One end of this upright shaft drives a cleaning pad on a window robot, and the other sits in a gearbox. Measure everything from the lower end.

An acetal wheel hub covers the first 9 mm and is drawn on from below by an M3 x 8 screw through its 2 mm floor. Two ball bearings of 8 mm bore and 5 mm width start at 11 and 26.7 mm; their inner rings are 10.6 mm across outside. A nylon gear fills the space from 18 to 26.7 mm, and the upper bearing rests on it.

The motor can stall at 2.3 N m in either sense, and suction pushes the wheel up with 37 N. The lower end meets damp air and cleaning fluid. Production takes 100,000 a year.

The plastic hubs set the diameter here, since steel has strength to spare. With 8 mm and flats 5.2 apart, each flat is 6.1 mm wide. At 2.3 N m the edge pressure on the acetal is 3 x 2,300 / (2 x 9 x 3.04²) = 41 MPa. A 6 mm shaft of the same proportions would give about 74 MPa, beyond acetal's yield of about 65.

Nylon is softer, so the gear sits on a thicker part: 12 mm with flats 8.4 apart, from 18 to 24.7 mm. The same sum gives 28 MPa. The shoulder at 24.7 mm pushes on the gear, and through it on the upper bearing, which is how the 37 N leaves the shaft.

A 10 mm collar rests on the lower bearing's inner ring and stays clear of its seal.

Stainless 303 resists the damp and cuts freely. Journals and thread are turned in one chucking, so they run true; the two pairs of flats are milled. The M3 thread is 7.5 mm deep for 6 mm of screw.

The model, in build123d:

```python
"""Output shaft, upright. Its lower end lies at z = 9.5, so each z here is 9.5 more than the height from that end."""

from build123d import *

LEAD_IN = 0.3
SPLIT_Z = 36.2
BEARING_W = 5
BEARING_Z = 20.5
SHAFT_D, SHAFT_COLLAR_D, SHAFT_BODY_D, SHAFT_Z, SHAFT_TOP_Z = 8, 10, 12, 9.5, SPLIT_Z + BEARING_W
WHEEL_FLATS, WHEEL_FLATS_L, GEAR_FLATS, GEAR_SEAT_Z, GEAR_SEAT_TOP_Z = 5.2, 9.5, 8.4, 27.5, 34.2
SEAT_CHAMFER = 0.4
SHAFT_THREAD_L, SHAFT_DRILL_L = 7.5, 9.5  # M3


def rod(at, d, z0, z1):
    """A plain cylinder from z0 to z1."""
    return Solid.make_cylinder(d / 2, abs(z1 - z0), Plane((*at, min(z0, z1))))


def slab(x0, x1, y0, y1, z0, z1):
    return Solid.make_box(x1 - x0, y1 - y0, z1 - z0, Plane((x0, y0, z0)))


def profile(*corners):
    """A section in the XZ plane through (x, z) or (x, z, corner radius)."""
    face = Face(Wire.make_polygon([(c[0], 0, c[1]) for c in corners]))
    for x, z, r in (c for c in corners if len(c) == 3):
        face = face.fillet_2d(r, [face.vertices().sort_by_distance((x, 0, z))[0]])
    return face


def turned(section, at=(0, 0)):
    return Solid.revolve(section, 360, Axis.Z).translate((*at, 0))


def around(shape, count, start=0):
    return [shape.rotate(Axis.Z, start + 360 * k / count) for k in range(count)]


r, collar, body, shoulder = SHAFT_D / 2, SHAFT_COLLAR_D / 2, SHAFT_BODY_D / 2, BEARING_Z + BEARING_W
lower = [(0, SHAFT_Z), (r - LEAD_IN, SHAFT_Z), (r, SHAFT_Z + LEAD_IN), (r, shoulder), (collar, shoulder), (collar, GEAR_SEAT_Z), (body, GEAR_SEAT_Z)]
upper = [(body, GEAR_SEAT_TOP_Z - SEAT_CHAMFER), (body - SEAT_CHAMFER, GEAR_SEAT_TOP_Z), (r, GEAR_SEAT_TOP_Z), (r, SHAFT_TOP_Z - LEAD_IN), (r - LEAD_IN, SHAFT_TOP_Z), (0, SHAFT_TOP_Z)]
with BuildPart() as shaft:
    add(turned(profile(*lower, *upper)))
    add(around(slab(WHEEL_FLATS / 2, body, -body, body, SHAFT_Z, SHAFT_Z + WHEEL_FLATS_L), 2), mode=Mode.SUBTRACT)
    add(around(slab(GEAR_FLATS / 2, body, -body, body, GEAR_SEAT_Z - 0.3, GEAR_SEAT_TOP_Z), 2), mode=Mode.SUBTRACT)
    add([rod((0, 0), 3, SHAFT_Z, SHAFT_Z + SHAFT_THREAD_L), rod((0, 0), 2.5, SHAFT_Z, SHAFT_Z + SHAFT_DRILL_L)], mode=Mode.SUBTRACT)

result = shaft.part
```
